Before a coil stack is cast in epoxy, its three coils must stand at exact heights without resting on the cooling tubes. Three identical supports round the stack do this and stay in the resin. That makes 120 a year.

Radii are from the bore axis, heights from the head's floor. Each coil pack is 19 mm high and weighs about 0.8 kg; the undersides belong at 6.5, 32 and 57.5. In a pack, the copper reaches radius 45 and the thin discs on both faces radius 51. A band between them reaches radius 53 and begins 2.5 mm from each face. Earthed tubes, 6 mm thick, lie below, between and above the packs and reach radius 43 at most where the supports stand.

The supports go in from the side, after coils and tubes. A sleeve of 75 mm inside radius is then lowered over them, and resin is poured to height 86. They touch the coils' insulation, at 1,000 V and an estimated 87 °C.

A flat comb pushed in radially can hold all three packs at once. I mill it from 6 mm G10 glass-epoxy, which insulates, bears the heat and bonds to the resin.

It stands on the floor, so each pack's weight goes down through the comb and not onto the tubes. A tooth carries a third of a pack, about 3 N.

The teeth reach in to radius 44. That is 1 mm under the copper, so the thin disc is not left to carry the coil, and 1 mm short of the tubes. The slots are 19.3 mm high for packs of 19, with their lower edges at the required heights.

The slots end at radius 53.3, 0.3 mm clear of the band. Their 2 mm corner radii, left by the cutter, touch neither disc nor band. The back lies at 74.7, so the sleeve slides over with 0.2 mm to spare at the comb's corners. At 83 mm high, the comb is covered by 3 mm of resin.

The model, in CadQuery:

```python
"""Spacer comb. Three of them hold the coils at their heights, clear of the tubes.

Drawn lying flat: X is the radius from the bore axis, Y the height from the head's floor.
"""

import cadquery as cq

SLEEVE_BORE = 150
COIL_H = 17
COILS = 3
RING_D = 106
DISC_T = 1
TUBE_PLAY = 0.5  # between two discs
COMB_TIP = 44
COMB_T = 6
COMB_R = 2
COMB_PLAY = 0.3
TUBE_D = 6
LAYER = TUBE_D + TUBE_PLAY
TIER = LAYER + COIL_H + 2 * DISC_T
COIL_LEVELS = [LAYER + DISC_T + i * TIER for i in range(COILS)]
COMB_ROOT, COMB_BACK = RING_D / 2 + COMB_PLAY, SLEEVE_BORE / 2 - COMB_PLAY
COMB_H, COMB_GAP = COILS * TIER + LAYER, TIER - LAYER + COMB_PLAY

gaps = (
    cq.Workplane("XY")
    .pushPoints([(COMB_ROOT / 2, z - DISC_T + COMB_GAP / 2) for z in COIL_LEVELS])
    .rect(COMB_ROOT, COMB_GAP)
    .extrude(COMB_T)
    .edges("|Z")
    .fillet(COMB_R)
)

result = (
    cq.Workplane("XY", origin=(COMB_TIP, 0, 0))
    .box(COMB_BACK - COMB_TIP, COMB_H, COMB_T, centered=False)
    .cut(gaps)
)
```
